This is the shell of a benchtop placement machine's base, 600 x 700 mm in plan, for indoor use, 150 a year; measure x right and y rearward from the middle, z from the bench. An 8 mm deck bearing about 40 kg lies on it at z = 118 from y = -272 to 348, with M5 screws at (±272, -228), (±272, 10), (±272, 250), (±288, 336), (±80, 322) and (208, 336), and the load passes to a floor pan at z = 12, held by M4 screws in both sides at y = -270, -30 and 210, z = 26. A control panel with a 22 mm stop button, a display and eight keys faces the user at 45° from z = 42 up; the left wall takes mains inlet, switch and air regulator at (y, z) = (275, 55), (322, 46) and (315, 92), and on its inside a pressed-in M4 stud at (235, 62) that earths the shell, the rear wall an M14 air union at (x, z) = (-225, 48) and a 340 x 66 mm service opening centred at (0, 74), and seven cable grommets need 30 mm holes.

The shell has to carry a loaded deck and hold every socket in place, yet stay light. I cut it from one sheet of 1.5 mm DC01 steel: side walls, sloping front with its skirt, and rear wall all fold down from the top with a 2 mm inside radius. The corners stay open by 0.5 mm, so nothing is welded, and powder coat covers the brushed edges.

A 526 x 535 mm opening in the top gives access beneath the deck and leaves a 37 mm land at each side for its screws. An M5 thread would get less than two turns in this sheet, so the deck screws go into clinch nuts.

The six pan screws share the load: 40 x 9.81 / 6 = 65 N each, or 65 / (4 x 1.5) = 11 MPa on the edge of a hole. Every opening is cut in the flat, before folding, so its position costs no extra set-up.

CAD program (CadQuery, mm):

```python
"""Housing."""

import math
import cadquery as cq

BOTH = (-1, 1)
CLEARANCE = {2: 2.4, 3: 3.4, 4: 4.5, 5: 5.5}
CLINCH_HOLE = {3: 4.2, 4: 5.4, 5: 6.4}
BODY_W, BODY_D, BODY_TOP = 600, 700, 118
FOOT_H, SKIRT_H, SLOPE = 12, 30, 45
SHEET = 1.5
HOUSING_BEND = 2
SEAM = 0.5
SIDE, END = BODY_W / 2, BODY_D / 2
SLOPE_FOOT = FOOT_H + SKIRT_H
SLOPE_L = (BODY_TOP - SLOPE_FOOT) / math.sin(math.radians(SLOPE))
SLOPE_TOP_Y = -END + SLOPE_L * math.cos(math.radians(SLOPE))
HATCH = ((-263, 263), (-235, 300))  # under the deck
PAN_SCREW_Y, PAN_SCREW_Z = (-270, -30, 210), 26
SIDE_GROMMETS = [(-225, 92), (255, 92)]  # y, z
REAR_GROMMETS = [(-215, 88), (205, 88), (255, 88)]  # x, z
GROMMET_HOLE = 30
INLET_AT, SWITCH_AT, GAUGE_AT = (275, 55), (322, 46), (315, 92)  # y, z on the left wall
AIR_AT = (-225, 48)
FAN_AT = (60, 74)
SERVICE_OPENING = (340, 66)
SERVICE_SCREWS = [(i * 177, z) for i in BOTH for z in (48, 78)]
INLET_HOLES = 40
GAUGE_HOLES = 44
PANEL = cq.Plane(
    origin=(0, -END, SLOPE_FOOT),
    xDir=(1, 0, 0),
    normal=(0, -math.sin(math.radians(SLOPE)), math.cos(math.radians(SLOPE))),
)
STOP_AT = (-266, 52)
STOP_HOLE = 22.3
DISPLAY_AT, DISPLAY_SIZE = (-182, 60), (76, 14)
JOG_AT, JOG_STEP = (-96, 62), 25
WHITE_KEYS = [(JOG_AT[0] + i * JOG_STEP, JOG_AT[1] + j * JOG_STEP) for i, j in ((0, 1), (-1, 0), (1, 0), (0, -1))]
BLUE_KEYS = [JOG_AT] + [(DISPLAY_AT[0] + k * 36, 25) for k in (-1, 0, 1)]
PANEL_LAMPS = [(x, s + 14) for x, s in BLUE_KEYS[1:]] + [(DISPLAY_AT[0] + k * 19, 77) for k in (-1.5, -0.5, 0.5, 1.5)]
KEY_HOLE, LAMP_HOLE = 10.4, 3
PANEL_POSTS = [(x, s) for x in (-200, -128) for s in (19, 91)] + [(-76, 42), (-76, 82), (-229, 52)]
EARTH_AT, HOUSING_EARTH_Z = (-265, 235), 62
DECK_SCREWS = [(i * x, y) for i in BOTH for x, y in ((272, -228), (272, 10), (272, 250), (288, 336), (80, 322))] + [(208, 336)]


def setback(t, radius, angle=90):
    return (radius + t) * math.tan(math.radians(abs(angle)) / 2)


def window(at, length, width, radius):
    return cq.Sketch().push([at]).rect(length, width).reset().vertices().fillet(radius)


def pair(at, spacing):
    return [(at[0] + i * spacing / 2, at[1]) for i in BOTH]


def hood(width, inset, radius):
    """A solid under the skirt, slope, deck and rear, inset from their outside."""
    corner = setback(inset, 0, SLOPE)
    return (
        cq.Workplane("YZ", origin=(-width / 2, 0, 0))
        .polyline([
            (-END + inset, FOOT_H),
            (-END + inset, SLOPE_FOOT - corner),
            (SLOPE_TOP_Y + corner, BODY_TOP - inset),
            (END - inset, BODY_TOP - inset),
            (END - inset, FOOT_H),
        ])
        .close()
        .extrude(width)
        .edges("|X and (not <Z)")
        .fillet(radius)
    )


def make_housing():
    back, half_back = setback(SHEET, HOUSING_BEND), setback(SHEET, HOUSING_BEND, SLOPE)
    top_y, between = (SLOPE_TOP_Y + half_back, END - back), BODY_W - 2 * (SHEET + SEAM)
    bend_z = BODY_TOP - back

    # Skirt, slope, deck and rear
    housing = hood(between, 0, HOUSING_BEND + SHEET).cut(hood(between, SHEET, HOUSING_BEND))

    # Corner reliefs at the ends of the deck's bends
    relief = (
        cq.Workplane("YZ", origin=(SIDE - back - 2, 0, 0))
        .polyline([(top_y[0], bend_z), (top_y[0], bend_z + 2 * back), (top_y[0] - 2 * back, bend_z + 2 * back)])
        .close()
        .polyline([
            (top_y[1], bend_z),
            (top_y[1] + 2 * back, bend_z),
            (top_y[1] + 2 * back, bend_z + 2 * back),
            (top_y[1], bend_z + 2 * back),
        ])
        .close()
        .extrude(back + 2)
    )
    deck_edge = (
        cq.Workplane("XY")
        .box(back, top_y[1] - top_y[0], 2 * back, centered=False)
        .translate((SIDE - back, top_y[0], bend_z))
    )
    relief = relief.union(deck_edge)
    housing = housing.cut(relief).cut(relief.mirror("YZ"))

    # Side walls, bent down from the deck
    x, inner, outer = SIDE - back, HOUSING_BEND, HOUSING_BEND + SHEET
    mid = math.sqrt(0.5)
    bend = (
        cq.Workplane("XZ", origin=(0, top_y[1] - 2, 0))
        .moveTo(x, bend_z + outer)
        .threePointArc((x + outer * mid, bend_z + outer * mid), (x + outer, bend_z))
        .lineTo(x + inner, bend_z)
        .threePointArc((x + inner * mid, bend_z + inner * mid), (x, bend_z + inner))
        .close()
        .extrude(top_y[1] - top_y[0] - 4)
    )
    wall = (
        cq.Workplane("YZ", origin=(SIDE, 0, 0))
        .polyline([(-END, FOOT_H), (END, FOOT_H), (END, BODY_TOP - back), (SLOPE_TOP_Y - back, BODY_TOP - back), (-END, SLOPE_FOOT)])
        .close()
        .extrude(-SHEET)
    )
    side = wall.union(bend)
    housing = housing.union(side).union(side.mirror("YZ"))

    # Deck
    deck = cq.Workplane("XY", origin=(0, 0, BODY_TOP))
    hatch = window((0, sum(HATCH[1]) / 2), HATCH[0][1] - HATCH[0][0], HATCH[1][1] - HATCH[1][0], 20)
    housing = housing.cut(deck.placeSketch(hatch).extrude(-SHEET))
    housing = housing.cut(deck.pushPoints(DECK_SCREWS).circle(CLINCH_HOLE[5] / 2).extrude(-SHEET))

    # Both side walls
    left = cq.Workplane("YZ", origin=(-SIDE, 0, 0))
    pan_screws = [(y, PAN_SCREW_Z) for y in PAN_SCREW_Y]
    housing = housing.cut(left.pushPoints(pan_screws).circle(CLEARANCE[4] / 2).extrude(BODY_W))
    housing = housing.cut(left.pushPoints(SIDE_GROMMETS).circle(GROMMET_HOLE / 2).extrude(BODY_W))

    # Control panel
    panel = cq.Workplane(PANEL)
    for points, d in (
        ([STOP_AT], STOP_HOLE),
        (WHITE_KEYS + BLUE_KEYS, KEY_HOLE),
        (PANEL_LAMPS, LAMP_HOLE),
        (PANEL_POSTS, CLINCH_HOLE[3]),
    ):
        housing = housing.cut(panel.pushPoints(points).circle(d / 2).extrude(-SHEET))
    display = window(DISPLAY_AT, DISPLAY_SIZE[0] + 1, DISPLAY_SIZE[1] + 1, 0.5)
    housing = housing.cut(panel.placeSketch(display).extrude(-SHEET))

    # IEC 60320 C14 inlet, rocker switch, gauge
    housing = housing.cut(left.placeSketch(window(INLET_AT, 28, 32, 1)).extrude(SHEET))
    housing = housing.cut(left.placeSketch(window(SWITCH_AT, 19.2, 12.9, 0.2)).extrude(SHEET))
    for points, d in (
        ([GAUGE_AT], 33),
        ([(EARTH_AT[1], HOUSING_EARTH_Z)], 4),  # earth stud
        (pair(INLET_AT, INLET_HOLES) + pair(GAUGE_AT, GAUGE_HOLES), CLEARANCE[3]),
    ):
        housing = housing.cut(left.pushPoints(points).circle(d / 2).extrude(SHEET))

    # Rear grommets, air inlet, service opening
    rear = cq.Workplane("XZ", origin=(0, END, 0))
    for points, d in (
        (REAR_GROMMETS, GROMMET_HOLE),
        ([AIR_AT], 14.3),
        (SERVICE_SCREWS, CLINCH_HOLE[4]),
    ):
        housing = housing.cut(rear.pushPoints(points).circle(d / 2).extrude(SHEET))
    return housing.cut(rear.placeSketch(window((0, FAN_AT[1]), *SERVICE_OPENING, 6)).extrude(SHEET))


result = make_housing()
```
